In the base joint of a robot, a pinion must drive the hollow input sleeve of a reducer while cables pass up the middle in a fixed 60 mm pipe. The sleeve ends in a 116 mm flange with six M5 threads on a 102 mm circle; from its top face, the pinion's teeth (module 1.5, 32 teeth, 20 degrees, axis 108 mm away) reach from 2 mm below to 13 mm above, and a steadying bearing of 80 mm bore and 10 mm width sits from 14 to 24 mm above. The gear room is 185 mm across, with its roof 15 mm above the datum outside the bearing, the gear runs in grease at up to 1,140 rpm with a peak torque of 38 N m, and 1,500 are needed a year.

The centre distance settles the teeth: 2 × 108 / 1.5 − 32 = 112. The peak force on them is 38 / 0.084 = 450 N, light for a 14 mm face.

Teeth, sleeve recess and bearing seat are turned in one piece, so they share one axis. The recess is 2 mm deep and centres the gear on the 116 mm flange; the seat stands on a hub above, behind an 85 mm shoulder. A 66 mm bore leaves 3 mm round the pipe.

I use 16MnCr5, turned, hobbed and case-hardened, with the bearing seat and the sleeve recess ground afterwards, while the gear is held by its teeth. The quench can move a 116 mm recess by about 0.1 mm, too much for a fit that centres the gear. The flanks stay as hardened, so each tooth is cut 0.16 mm thin to keep the mesh free after distortion. That costs some lost motion.

The M5 heads are sunk 6 mm and stay below the top face, with 6 mm of steel under them. Three 8 mm holes in the web hold the blank during machining.

The part in CadQuery (millimetres):

```python
"""Centre gear. z = 0 is its underside, 2 mm below the top face of the sleeve's flange; the bearing seat points to +Z."""

import math
import cadquery as cq


def polar(radius, angle):
    return radius * math.cos(math.radians(angle)), radius * math.sin(math.radians(angle))


SHAFT_FIT = 0.012
J1_SLEEVE = 116

module, teeth = 1.5, 112
z0, z1 = 0, 14
tip_diameter = module * (teeth + 2)
# Off each tooth. The flanks stay as hardened, so it leaves room for what the quench adds in size and out of round
backlash = round(0.03 + 0.0008 * module * teeth, 2)


def involute(base, radius):
    angle = math.acos(min(base / radius, 1))
    return math.degrees(math.tan(angle) - angle)


def hob(blank):
    """Cuts 20 degree involute teeth; a tooth stands on +X."""
    pitch, tip = module * teeth / 2, tip_diameter / 2 + 0.05
    base, root = pitch * math.cos(math.radians(20)), pitch - 1.25 * module
    gap = module * math.pi / 2 + backlash
    flank = [
        (r, math.degrees(gap / 2 / pitch) + involute(base, r) - involute(base, pitch))
        for r in (root, 0.6 * root + 0.4 * tip, tip)
    ]
    right = [polar(r, -angle) for r, angle in flank]
    left = [polar(r, angle) for r, angle in flank]
    space = (
        cq.Workplane("XY", origin=(0, 0, z0))
        .moveTo(*right[0])
        .threePointArc(right[1], right[2])
        .lineTo(tip + module / 2, 0)
        .lineTo(*left[2])
        .threePointArc(left[1], left[0])
        .close()
        .extrude(z1 - z0)
        .val()
    )
    spaces = (
        cq.Workplane("XY")
        .polarArray(0, 180 / teeth, 360, teeth)
        .eachpoint(lambda loc: space.moved(loc))
    )
    return blank.cut(spaces)


tip, sleeve, bore = tip_diameter / 2, J1_SLEEVE / 2, 66 / 2
shoulder, seat = 85 / 2, (80 + SHAFT_FIT) / 2
lead = 0.3  # lead-in chamfer on each square outside corner

CENTRE_GEAR_BLANK = [
    (sleeve + lead, 0), (tip - lead, 0), (tip, lead),
    (tip, z1 - lead), (tip - lead, z1), (shoulder, z1),
    (shoulder, 16 - lead), (shoulder - lead, 16), (seat, 16),
    (seat, 26 - lead), (seat - lead, 26),
    (bore + lead, 26), (bore, 26 - lead),
    (bore, 2 + lead), (bore + lead, 2),
    (sleeve, 2), (sleeve, lead),
]

gear = (
    cq.Workplane("XZ")
    .polyline(CENTRE_GEAR_BLANK)
    .close()
    .revolve(360, (0, 0, 0), (0, 1, 0))
)

gear = (
    gear.copyWorkplane(cq.Workplane("XY", origin=(0, 0, z1)))
    .polarArray(102 / 2, 0, 360, 6)
    .cboreHole(5.5, 9.5, 6)
    .polarArray(142 / 2, 30, 360, 3)
    .hole(8)
)

result = hob(gear)
```
